Output shaft of a 30 kg cm steering servo. It takes the last gear mesh and turns the arm, 90° each way. Heights are from the shaft's lower end.
- Below: 6 mm plain bush, up to 3.2. Its floor, 0.3 below the shaft's end and with a 4 mm hole, takes the push on the shaft.
- Above: ball bearing 8 x 16 x 4, lower face at 18.6; 1.2 mm cord ring on an 8 mm land, beneath a housing lip at 24.2.
- Arm: 18-tooth, 8 mm servo spline, 26.9 to 33.4; M3 screw. The bearing slides on over the spline.
- Driving pinion: 13 teeth, module 0.7, 20°, shift +0.4, 16.1 mm away, 8.8 to 14.95. Ratio 33:13, backlash 0.06.
- Other wheels come within 3.66 mm of the axis at 3.8 to 5.4, and 4.94 mm above 14.95.
- Sensor shaft: 3.5 mm with flats 3 apart, entering 3 mm from below.
- A 3 mm coiled stop pin hangs down at radius 8. At mid-travel it lies opposite the driving pinion, and the sensor's flats face it.
- Stall 3.5 N m; 118 N sideways at 30.4.
- 20,000 yearly.

Stall puts 3.5 / 0.01155 = 303 N on the teeth, and the seal needs a hard, smooth land. One piece of 16MnCr5, case-hardened, serves both and leaves no joint between wheel and shaft to slip.

It is turned, the wheel is hobbed and the spline is shaped. The wheel is 5.6 mm wide. The shaft is 6.2 mm below it and 9 mm above it, so that the neighbouring wheels pass.

The bearing and the ring share one ground seat of 7.99 mm. The spline is 7.9 mm over its tips, so the bearing slides over it. A 6.2 mm neck under the spline, 2 mm long, gives the shaper's cutter its run-out; a 24 mm hob would run on for 4.3 mm and cut into the ring's land. That neck is the shaft's weakest place: with the 3 mm thread inside, 3.5 N m gives about 79 MPa in shear. The wheel's teeth are stressed higher: 303 N on the tip of one, with a form factor of 0.3, gives 303 / (5.6 x 0.7 x 0.3) = 258 MPa in bending, which the case-hardened steel bears.

The lower end has a broached socket with two flats for the sensor, and a drilled space beyond it for the broach's chips. The stop pin's hole goes right through the wheel, so it can be drilled from either side.

CAD program (CadQuery, mm):

```python
"""Output gear. Stands on the end of its lower journal below the spline. The heights in capitals are from the servo's floor, 33.6 below that end."""

from math import acos, cos, pi, radians, sin, tan
import cadquery as cq

MESH_4 = (0.7, 13, 33, 0.06)
SHIFT, PINION_BACKLASH, PRESSURE_ANGLE = 0.4, 0.02, 20  # pinions are shifted out, wheels in; the wheels take the rest of the backlash
OUTPUT_Z, WHEEL_4_Z = (33.6, 67), (42.5, 48.1)
LEAD_IN = 0.3
STOP_R = 8
STOP_HOLE = 3
SPLINE_MODULE, SPLINE_TEETH, SPLINE_ANGLE, SPLINE_SHIFT, SPLINE_D = 0.4, 18, 25, 0.2, 7.9  # 18-tooth servo spline, 8 mm
SPLINE_Z, SEAL_LAND_Z, NECK_D, SHAFT_R, JOURNAL_L = 60.45, 58.4, 6.2, 0.8, 3.6  # the neck under the spline takes the run-out of the shaper's cutter
ARM_SCREW_D, ARM_SCREW_PITCH, ARM_THREAD_L, ARM_DRILL_L = 3, 0.5, 7, 9.5  # M3 arm screw
BEARING_Z = 52.2
SHOULDER_D = 9
BEARING_SEAT = 7.99
RELIEF_D = 7.6
RELIEF_W = 0.7
JOURNAL_D = 5.9
BUSH_HOLE = 4
POT_FLATS = 3
POT_SOCKET_D, POT_SOCKET_L, CHIP_ROOM = 3.7, 3.7, 5  # the shaft floats along its flats and springs across them


def rims_at(*places):
    """A filter for the round edges at the given heights and diameters."""
    return lambda e: e.geomType() == "CIRCLE" and any(
        abs(e.Center().z - z) < 1e-4 and abs(2 * e.radius() - d) < 0.02 for z, d in places
    )


def wheel(mesh):
    return dict(module=mesh[0], count=mesh[2], shift=-SHIFT, angle=PRESSURE_ANGLE, backlash=mesh[3] - PINION_BACKLASH, root=0.3)


SPLINE = dict(module=SPLINE_MODULE, count=SPLINE_TEETH, shift=SPLINE_SHIFT, angle=SPLINE_ANGLE, backlash=0, root=0.1)


def tip_d(gear):
    return gear["module"] * (gear["count"] + 2 + 2 * gear["shift"])


def root_d(gear):
    return gear["module"] * (gear["count"] - 2.5 + 2 * gear["shift"])


def teeth(gear, z, outside=None):
    """Involute teeth with round roots, the first on +x, outlined at height z."""
    module, count, angle = gear["module"], gear["count"], radians(gear["angle"])
    base, root, tip = module * count / 2 * cos(angle), root_d(gear) / 2, (outside or tip_d(gear)) / 2
    foot = max(base, root + gear["root"] * module)
    thickness = module * (pi / 2 + 2 * gear["shift"] * tan(angle)) - gear["backlash"]
    involute = lambda a: tan(a) - a
    half = lambda r: thickness / (module * count) + involute(angle) - involute(acos(min(base / r, 1)))
    at = lambda r, a: (r * cos(a), r * sin(a))
    radii, pitch = [foot + (tip - foot) * (k / 4) ** 1.5 for k in range(5)], 2 * pi / count
    outline = cq.Workplane("XY", origin=(0, 0, z)).moveTo(*at(foot, -half(foot)))
    for middle in (k * pitch for k in range(count)):
        outline = (
            outline.spline([at(r, middle - half(r)) for r in radii[1:]], includeCurrent=True)
            .threePointArc(at(tip, middle), at(tip, middle + half(tip)))
            .spline([at(r, middle + half(r)) for r in radii[-2::-1]], includeCurrent=True)
            .threePointArc(at(root, middle + pitch / 2), at(foot, middle + pitch - half(foot)))
        )
    return outline.close()


wheel_low, wheel_top, shoulder, land_top, spline_low, top = (z - OUTPUT_Z[0] for z in (*WHEEL_4_Z, BEARING_Z, SEAL_LAND_Z, SPLINE_Z, OUTPUT_Z[1]))
# From below: journal, stem, core of the wheel, shoulder, relief for the grinding wheel, seat of bearing and shaft ring, neck
steps = ((JOURNAL_D, JOURNAL_L), (NECK_D, wheel_low), (root_d(wheel(MESH_4)) - 1, wheel_top), (SHOULDER_D, shoulder),
         (RELIEF_D, shoulder + RELIEF_W), (BEARING_SEAT, land_top), (NECK_D, spline_low))
profile = [(d / 2, z) for (d, end), (_, start) in zip(steps, ((0, 0), *steps)) for z in (start, end)]
gear = (
    cq.Workplane("XZ")
    .polyline([(0, 0), *profile, (0, spline_low)])
    .close()
    .revolve(360, (0, 0), (0, 1))
    .edges()
    .filter(rims_at((wheel_low, NECK_D), (wheel_top, SHOULDER_D)))
    .fillet(SHAFT_R)
    .edges()
    .filter(rims_at((0, JOURNAL_D), (land_top, BEARING_SEAT)))
    .chamfer(LEAD_IN)
)
gear = gear.union(teeth(wheel(MESH_4), wheel_low).extrude(wheel_top - wheel_low))

spline = (
    teeth(SPLINE, spline_low, SPLINE_D)
    .extrude(top - spline_low)
    .rotate((0, 0, 0), (0, 0, 1), 180 / SPLINE_TEETH)
    .intersect(cq.Workplane(obj=cq.Solid.makeCone(SPLINE_D / 2 - LEAD_IN + top, SPLINE_D / 2 - LEAD_IN, top)))
)
gear = gear.union(spline)

gear = (
    gear.faces(">Z")
    .workplane(origin=(0, 0, top))
    .cskHole(ARM_SCREW_D, ARM_SCREW_D + 2 * LEAD_IN, 90, depth=ARM_THREAD_L)
    .faces(">Z")
    .workplane(origin=(0, 0, top))
    .hole(ARM_SCREW_D - ARM_SCREW_PITCH, ARM_DRILL_L)
)

# Socket for the potentiometer's shaft, with its lead-in and the chip room beyond it, and the stop pin's hole
socket = (
    cq.Workplane("XY")
    .circle(POT_SOCKET_D / 2)
    .extrude(POT_SOCKET_L)
    .intersect(cq.Workplane("XY").rect(POT_FLATS, 2 * POT_SOCKET_D).extrude(POT_SOCKET_L))
)
gear = (
    gear.cut(socket)
    .faces("<Z")
    .workplane(origin=(0, 0, 0))
    .cskHole(POT_FLATS, BUSH_HOLE, 90, depth=POT_SOCKET_L + CHIP_ROOM)
)
stop_hole = cq.Workplane("XY", origin=(-STOP_R, 0, wheel_low)).circle(STOP_HOLE / 2).extrude(wheel_top - wheel_low)

result = gear.cut(stop_hole)
```
